Four legs carry a spraying drone that weighs 63 kg when full. Each leans 20 degrees from upright, its foot outward.

Heights are measured upright from the skid's axis:
- skid fitting: bore 25.2 mm; the leg stops 15 mm up its own axis
- cross tube: clamped round the leg at 171 mm, and ties it to the leg opposite
- side bracket: one M4 bolt through the leg at 352 mm, running fore and aft
- hub: underside at 615 mm; its clamp, also 25.2 mm, begins 48 mm short of it along the leg and stops the leg 14 mm short of it.

Worst landing: 0.93 kN upward at the skid, on ground too slippery to help, with the leg opposite in the air. The clamps take up 0.1 to 0.3 mm of play. Mud, fertiliser and daily rinsing. 1,200 a year.

On slippery ground the skid pushes straight up, 207 mm outside the mouth of the hub's clamp: 0.93 kN × 207 mm = 193 N m. Through the cross tube the leg opposite shares this, so each takes roughly half at its clamp.

The clamps call for a 25 mm round. A tube with a 1.5 mm wall has a section modulus of 614 mm³, so half the moment gives about 160 MPa. Aluminium 6061-T6 yields at about 270 MPa, which leaves a margin for an uneven split. The tube weighs under 0.2 kg.

Between its stops the leg measures 615 / cos 20° − 15 − 14 = 625.5 mm. It is sawn from drawn tube, whose tolerance the clamps accept, and anodised against fertiliser.

The only other feature is a 4.2 mm hole through both walls, 360 mm from the lower end. It runs fore and aft while the leg bends sideways, so it lies where bending stress is near zero.

The part in CadQuery (millimetres):

```python
"""Leg, upright along z from its lower end, which sits 15 mm up the leg from the skid's axis; x runs fore and aft.
LOWER_Z, SKID_Z and BRACKET_Z are heights above the floor, 22 mm below the skid's axis."""

import math
import cadquery as cq

LOWER_Z = 637                                  # the hub's underside
GEAR_D = 25
GEAR_WALL = 1.5
SKID_Z = 22
SPLAY = 20
LEG_SPAN = (LOWER_Z - SKID_Z) / math.cos(math.radians(SPLAY))
LEG_SEAT = 15
SOCKET_SEAT = 14
BRACKET_Z = 374
STAY_RUN = (BRACKET_Z - SKID_Z) / math.cos(math.radians(SPLAY))                  # up the leg, from the skid's axis to the side bracket's bolt

LEG_L = LEG_SPAN - LEG_SEAT - SOCKET_SEAT

result = (
    cq.Workplane("XY")
    .circle(GEAR_D / 2)
    .circle(GEAR_D / 2 - GEAR_WALL)
    .extrude(LEG_L)
    .copyWorkplane(cq.Workplane("YZ", origin=(0, 0, STAY_RUN - LEG_SEAT)))
    .circle(4.2 / 2)
    .extrude(GEAR_D, both=True, combine="cut")
)
```
